- Stops a battery pack from rattling in its bay once the lid is on.
- Used in two places with one stock number:
  - a camera, where the pack shows an end face of 19 × 37 mm with 8 mm corner radii and weighs 100 g;
  - a radio box, where the face is 68 × 37 mm, its two long edges rounded by 8 mm, and the pack weighs 198 g.
- In both, 2.2 mm is left between pack and lid. The bay holds the pack sideways.
- The lid is flat aluminium, closed with thumb screws; the pad should come away with it.
- Packs get warm in use, and the camera tilts ±90°.
- 260 a year.

The smaller pack sets the outline. At 15 × 30 mm, with 2 mm corners, the pad stays inside the 19 × 37 mm face and its rounded corners, and it serves the larger pack as well, where only its last millimetre at each end hangs free over the rounded edges.

Foam 3 mm thick in a 2.2 mm gap is squeezed by 0.8 mm, or 27%. That keeps a light push on the pack and takes up differences between packs, while thumb screws can still close the lid.

It is laser-cut from closed-cell foam sheet, so no die is needed. Glued to the lid, it lifts off with it and leaves the pack free to draw out.

The model, in OpenSCAD:

```openscad
// Battery pad.

$fn = 96;

PAD = [15, 30, 3];
corner_r = 2;

module oblong(size, r) {
    offset(r = r)
        square([size[0] - 2 * r, size[1] - 2 * r], center = true);
}

linear_extrude(height = PAD[2])
    oblong([PAD[0], PAD[1]], corner_r);
```
